The frame of an inchworm crawler carries every other piece and turns a magnet's stroke into a push on the ground at the tail. In mm, from the motor's stop face (x forward), centre line and underside:

- coil 6.2x6.2x2, corner radius 1.25, centred at (1.5, 0, 2.9), leads leaving upward
- magnet 4.7x4.7x1.6, from (-3.75, 0, 2.9), moving 2.35 forward
- upright cell 4.2x8.6, centred at x 5.6, standing at z 1.1
- claw pegs, 0.9 diameter, from below at (7, ±3) and (6.3, 0)
- board, underside through (-0.5, 0, 7.9), rising 12° forward, with 0.8 holes 0.3 further up its slope at y -0.4 and 1.9
- socket under it beyond y 2.4, 3.8 wide, 1.75 high, centred 1.4 upslope

The return force must be 0.11 to 0.12 N at 1.9 of stroke; landing gives 0.41 N. 240,000 cycles, indoors. Fifty a year, without hard moulds.

Guide, return spring and linkage can all be bending webs, so I make the frame as one PDMS silicone casting. A soft mould needs no draft; one degree on both faces would thicken a 0.3 mm web by 0.2 mm over the 5.8 mm depth.

Strips 0.3 mm thick join the magnet's chamber to two arms. Their roots sit 2.45 mm inside and 1.0 mm behind the arms' turning points, so 53° of swing takes up the 2.35 mm stroke. The knees are 0.45 mm thick and the tail hinges about 0.5 mm. Every web's root is rounded, since sharp corners would start tears.

Four soft cones, 0.5 mm high, take the landing and can't cling as flat rubber does. The pockets are 0.1 mm narrow for coil and magnet and 0.2 mm for the cell, so the rubber grips them. Lips of 0.15 mm close over the magnet.

The coil chamber's cross walls rise as the board's sloping seat, with two 0.7 mm studs, a notch for the leads and a step for the socket.

CAD program (CadQuery, mm):

```python
"""Body. One casting of PDMS, tested to 1.02 MPa: cell pocket, coil chamber, spring walls, magnet chamber, arms, links and tail plate."""

import math
import cadquery as cq
from cadquery import Vector
from cadquery.selectors import BoxSelector, ParallelDirSelector

DEPTH = 5.8  # the body is one profile of this height
MID = DEPTH / 2  # height of the motor's axis
WALL = 0.5  # walls of the chambers and of the cell pocket
GRIP = 0.1  # the rubber pockets, drawn unstretched, are this much narrower than what they hold
CELL_GRIP = 0.2  # the cell's pocket, both ways, since a pouch's size scatters more
LEAD_IN = 0.3  # chamfer at the pockets' mouths
CORNER_R, GROOVE_R = 0.3, 0.2
ROOT_R, BLEND_R = 0.25, 0.5  # no flexure meets its neighbour in a sharp corner
STROKE = 2.35  # drawn as cast; without current the magnet rests near 0.4 when open and near 2.15 when shut
PIP_H, PIP_R, PIP_TAPER, PIP_PITCH = 0.5, 0.15, 25, 3.4
PIP_SQUEEZE = 0.4  # of the cones and the two walls behind them, at the end of the stroke as the magnet lands
GAP = STROKE + PIP_H - PIP_SQUEEZE  # between the two chambers
COIL_SIDE, COIL_BORE, COIL_T = 6.2, 4.1, 2.0
COIL_BORE_R = 0.2  # corner of the winding mandrel
COIL_R = COIL_BORE_R + (COIL_SIDE - COIL_BORE) / 2
COIL_X = WALL + COIL_T / 2
COIL_CHAMBER_L, COIL_CHAMBER_W = COIL_T + 2 * WALL, 7.4
KEEL_T = 0.4  # the coil is taller than the profile: its floor is a keel of this thickness under the belly
MAGNET_SIDE = 4.7
MAGNET_T = 1.6
MAGNET_X = -GAP - WALL - MAGNET_T / 2
BARB = 0.15  # the lips that close over the magnet
CHAMBER_L, CHAMBER_W, CHAMBER_R = MAGNET_T + 2 * WALL, MAGNET_SIDE + 2 * WALL, 0.4
CHAMBER_BACK = MAGNET_X - CHAMBER_L / 2
BODY_W, SIDE_T = 10.0, 1.2
SIDE_ROOT, SIDE_TAPER = 1.5, -1.65  # x where a side wall begins, and where it starts to thin to its hinge
SPRING_T = 0.3  # thickness of the arms' hinges and strips
FLUTE, FLUTE_RUN = 0.1, 0.5  # the step from a side wall down to its hinge
ARM_HINGE, ARM_HINGE_L = Vector(-3.15, BODY_W / 2 - FLUTE - SPRING_T / 2), 1.1
SHOULDER, ARMPIT = Vector(-5.35, 4.5), Vector(-5.5, 3.4)  # outer and inner corner of the arm
STRIP_ROOT, STRIP_L = Vector(-4.15, CHAMBER_W / 2), 1.3  # the flexure from the magnet chamber to the arm
STRIP_END = STRIP_ROOT + Vector(0, STRIP_L)
HINGE = 0.45  # thickness of the knees and tail hinges
KNEE, KNEE_L, KNEE_NOTCH = Vector(-6.65, 2.3), 1.3, 0.4
LINK_T = 1.0
LINK_NECK = 1.0  # length over which a link thins to its hinges
LINK_HEEL = Vector(-7.7, 4.9)  # the rib beside the plate's end
TAIL_X, PLATE_T, PLATE_W = -9.35, 0.9, 9.6
TAIL_HINGE_L = 0.5
TAIL_HINGE = Vector(TAIL_X + PLATE_T + TAIL_HINGE_L / 2, 4.3)
KICK_H, KICK_LAND = 0.4, 0.3  # the plate's kicking edge stands below the belly by what the linkage sags under the weight
CELL_T = 4.0
CELL_W = 8.4
CELL_R = 0.7
TAPE_T = 0.1
CELL_Z = 1.2
FLOOR = CELL_Z - TAPE_T  # of the pocket
POCKET_L, POCKET_W = CELL_T + 2 * (TAPE_T + WALL), CELL_W + 2 * (TAPE_T + WALL)
CELL_X, NOSE_X = COIL_CHAMBER_L + POCKET_L / 2, COIL_CHAMBER_L + POCKET_L
PEG_D = 0.9
PEG_PLACES = [(7.0, -3.0), (7.0, 3.0), (6.3, 0)]  # pressed into the pocket's floor, wet with silicone adhesive; they fit only one way round
BOARD_L = 10.0
BOARD_W = 12.0
BOARD_T = 0.4
BOARD_X, BOARD_Z, BOARD_TILT = -0.5, 7.9, 12
LEDGE_L, LEDGE_FOOT, LEDGE_TOP = 1.0, 6.4, 7.4  # its reach, and the heights between which it leans out
PILOT_D = 0.7
PILOT_LEAD = 0.15
PILOT_PLACES = [(0.3, -0.4), (0.3, 1.9)]  # two studs on the ledge, in plated holes
LEAD_WAY, LEAD_SILL = 3.0, 6.8  # the coil's leads leave by a notch in the seat and in the silicone adhesive that holds the board on it
SOCKET_AT, SOCKET_W, SOCKET_H = (1.4, 3.85), 3.8, 1.75
SEAT_STEP = 2.4  # y beyond which the seat is lowered by the socket's height
BUFFER_TOP = 8.0  # there the cell pocket's back wall rises between socket and pouch
ON_BOARD = cq.Plane(cq.Location((BOARD_X, 0, BOARD_Z), (0, -BOARD_TILT, 0)))
UP = (True, True, False)


def corners(radius, *points):
    return [(Vector(p).x, Vector(p).y, radius) for p in points]


def both_sides(half):
    """A prism with rounded corners from the corners (x, y, radius) of its left half."""
    whole = half + [(x, -y, radius) for x, y, radius in reversed(half)]
    plan = cq.Wire.makePolygon([Vector(x, y) for x, y, _ in whole], close=True)
    for radius in sorted({r for _, _, r in whole}):
        vertices = plan.Vertices()
        picked = [
            min(vertices, key=lambda v: (v.Center() - Vector(x, y)).Length)
            for x, y, r in whole
            if r == radius
        ]
        plan = plan.fillet2D(radius, picked)
    return cq.Workplane("XY").add(plan).toPending().extrude(DEPTH)


def hinge_face(at, length, side, thickness=HINGE):
    """The front and the rear end of a hinge's outer (side 1) or inner (side -1) face."""
    return [at + Vector(end * length / 2, side * thickness / 2) for end in (1, -1)]


def body_profile():
    """The body's prism: its outline, less the motor's gap and the window inside the linkage."""
    side_in, chamber = BODY_W / 2 - SIDE_T, CHAMBER_W / 2
    strip = Vector(SPRING_T / 2, 0)
    along = (TAIL_HINGE - KNEE).normalized()
    across = Vector(along.y, -along.x) * (LINK_T / 2)
    link_start, link_end = KNEE + along * LINK_NECK, TAIL_HINGE - along * LINK_NECK
    outline = [
        *corners(CORNER_R, (NOSE_X, POCKET_W / 2), (COIL_CHAMBER_L, POCKET_W / 2)),  # cell pocket
        *corners(GROOVE_R, (COIL_CHAMBER_L, COIL_CHAMBER_W / 2), (SIDE_ROOT, COIL_CHAMBER_W / 2)),  # coil chamber
        *corners(CORNER_R, (SIDE_ROOT, BODY_W / 2), (ARM_HINGE.x + ARM_HINGE_L / 2 + FLUTE_RUN, BODY_W / 2)),  # side wall
        *corners(BLEND_R, *hinge_face(ARM_HINGE, ARM_HINGE_L, 1, SPRING_T)), *corners(CORNER_R, SHOULDER),  # arm
        *corners(ROOT_R, *hinge_face(KNEE, KNEE_NOTCH, 1)), *corners(CORNER_R, link_start + across),  # knee, link
        *corners(GROOVE_R, LINK_HEEL, TAIL_HINGE + Vector(0, HINGE / 2), (TAIL_X + PLATE_T - FLUTE, PLATE_W / 2)),  # tail hinge
        *corners(CORNER_R, (TAIL_X, PLATE_W / 2)),  # tail plate
    ]
    gap = [
        *corners(CORNER_R, (0, side_in), (SIDE_TAPER, side_in)), *corners(BLEND_R, *hinge_face(ARM_HINGE, ARM_HINGE_L, -1, SPRING_T)),  # side wall, hinge
        *corners(ROOT_R, STRIP_END + strip, STRIP_ROOT + strip), *corners(GROOVE_R, (-GAP, chamber)),  # strip, magnet chamber
    ]
    window = [
        *corners(CHAMBER_R, (CHAMBER_BACK, chamber)), *corners(ROOT_R, STRIP_ROOT - strip, STRIP_END - strip),  # magnet chamber, strip
        *corners(BLEND_R, ARMPIT, *hinge_face(KNEE, KNEE_L, -1)),  # arm, knee
        *corners(CORNER_R, link_start - across, link_end - across), *corners(GROOVE_R, *hinge_face(TAIL_HINGE, TAIL_HINGE_L, -1)),  # link, tail hinge
    ]
    return both_sides(outline).cut(both_sides(gap)).cut(both_sides(window))


def stud(diameter, height, lead_in):
    return cq.Workplane("XY").circle(diameter / 2).extrude(height).faces(">Z").edges().chamfer(lead_in)


def pip():
    """A cone with a round tip, standing on z = 0."""
    taper = math.radians(PIP_TAPER)
    neck = Vector(PIP_R * math.cos(taper), PIP_H - PIP_R * (1 - math.sin(taper)))
    halfway = (taper + math.pi / 2) / 2
    return (
        cq.Workplane("XZ")
        .moveTo(0, PIP_H)
        .threePointArc(
            (PIP_R * math.cos(halfway), PIP_H - PIP_R * (1 - math.sin(halfway))),
            (neck.x, neck.y),
        )
        .lineTo(neck.x + neck.y * math.tan(taper), 0)
        .lineTo(0, 0)
        .close()
        .revolve(360, (0, 0, 0), (0, 1, 0))
    )


def board_seat():
    """The coil chamber's two cross walls, carried up to the board's underside, and the ledge behind them."""
    seat = (
        cq.Workplane("XZ")
        .polyline([(0, DEPTH), (COIL_CHAMBER_L, DEPTH), (COIL_CHAMBER_L, 2 * DEPTH), (-LEDGE_L, 2 * DEPTH), (-LEDGE_L, LEDGE_TOP), (0, LEDGE_FOOT)])
        .close()
        .extrude(COIL_CHAMBER_W / 2, both=True)
        .cut(cq.Workplane("XY", origin=(COIL_X, 0, DEPTH)).box(COIL_T, COIL_CHAMBER_W, DEPTH, centered=UP))
        .cut(cq.Workplane(ON_BOARD).box(BOARD_L, BOARD_W, DEPTH, centered=UP))
    )
    crests = BoxSelector(
        (WALL / 2, -COIL_CHAMBER_W, LEDGE_TOP),
        (COIL_CHAMBER_L - WALL / 2, COIL_CHAMBER_W, 2 * DEPTH),
        boundingbox=True,
    )
    seat = seat.edges(crests).chamfer(LEAD_IN)
    # notch for the coil's leads
    seat = seat.cut(
        cq.Workplane("XY", origin=(COIL_X, 0, LEAD_SILL)).box(COIL_T, LEAD_WAY, DEPTH, centered=(False, True, False))
    )
    # step for the charging socket
    seat = seat.cut(
        cq.Workplane(ON_BOARD)
        .workplane(offset=-SOCKET_H)
        .center(0, SEAT_STEP)
        .box(BOARD_L, BOARD_W, DEPTH, centered=(True, False, False))
    )
    pilot = stud(PILOT_D, BOARD_T, PILOT_LEAD).val()
    return seat.union(cq.Workplane(ON_BOARD).pushPoints(PILOT_PLACES).eachpoint(lambda loc: pilot.moved(loc), True))


def cell_buffer():
    """The cell pocket's back wall, carried up in front of the charging socket."""
    return (
        cq.Workplane("XY", origin=(COIL_CHAMBER_L, SEAT_STEP, MID))
        .box(WALL + CELL_GRIP / 2, CELL_W / 2 - SEAT_STEP, BUFFER_TOP - MID, centered=False)
        .faces(">Z")
        .edges(">X")
        .chamfer(LEAD_IN)
        .cut(cq.Workplane(ON_BOARD).center(*SOCKET_AT).box(SOCKET_W, BOARD_W, 2 * SOCKET_H))
    )


def mouth(x, length, width):
    """Selects the edges round a pocket's mouth in the body's top."""
    reach = Vector(length / 2 + 0.1, width / 2 + 0.1, 0.1)
    centre = Vector(x, 0, DEPTH)
    return BoxSelector((centre - reach).toTuple(), (centre + reach).toTuple(), boundingbox=True)


body = body_profile()

# keel
body = body.union(
    cq.Workplane("XY")
    .box(COIL_CHAMBER_L, COIL_SIDE + 2 * WALL, DEPTH, centered=(False, True, False))
    .edges("|X")
    .fillet(COIL_R + KEEL_T)
    .translate((0, 0, MID - COIL_SIDE / 2 - KEEL_T))
)

# kicking edge
body = body.union(
    cq.Workplane("XZ")
    .polyline([(TAIL_X, 0), (TAIL_X, -KICK_H), (TAIL_X + KICK_LAND, -KICK_H), (TAIL_X + PLATE_T, 0)])
    .close()
    .extrude(PLATE_W / 2 - CORNER_R, both=True)
)

# cell pocket
cell_l, cell_w = POCKET_L - 2 * WALL - CELL_GRIP, POCKET_W - 2 * WALL - CELL_GRIP
body = body.cut(
    cq.Workplane("XY")
    .box(cell_l, cell_w, DEPTH, centered=UP)
    .edges("|Z")
    .fillet(CELL_R + TAPE_T - CELL_GRIP / 2)
    .translate((CELL_X, 0, FLOOR))
)

# coil seat
body = body.cut(
    cq.Workplane("XY")
    .box(COIL_T, COIL_SIDE - GRIP, 2 * COIL_SIDE, centered=UP)
    .edges("|X")
    .fillet(COIL_R)
    .translate((COIL_X, 0, MID - COIL_SIDE / 2))
)

# magnet seat, with a lip over each end
magnet_w = MAGNET_SIDE - GRIP - 2 * BARB
magnet_seat = cq.Workplane("XY", origin=(MAGNET_X, 0, MID))
body = body.cut(magnet_seat.box(MAGNET_T, MAGNET_SIDE - GRIP, MAGNET_SIDE))
body = body.cut(magnet_seat.box(MAGNET_T, magnet_w, DEPTH, centered=UP))

magnet_mouth = mouth(MAGNET_X, MAGNET_T, magnet_w)
coil_mouth = mouth(COIL_X, COIL_T, COIL_SIDE - GRIP)
cell_mouth = mouth(CELL_X, cell_l, cell_w)
body = body.edges(magnet_mouth + cell_mouth + (coil_mouth & ParallelDirSelector(Vector(1, 0, 0)))).chamfer(LEAD_IN)

body = body.union(board_seat()).union(cell_buffer())

# holes for the foot's pegs
body = body.cut(cq.Workplane("XY").pushPoints(PEG_PLACES).circle((PEG_D - GRIP) / 2).extrude(FLOOR))

cone = pip().val()
body = body.union(
    cq.Workplane("YZ", origin=(-GAP, 0, MID))
    .rarray(PIP_PITCH, PIP_PITCH, 2, 2)
    .eachpoint(lambda loc: cone.moved(loc), True)
)

result = body
```
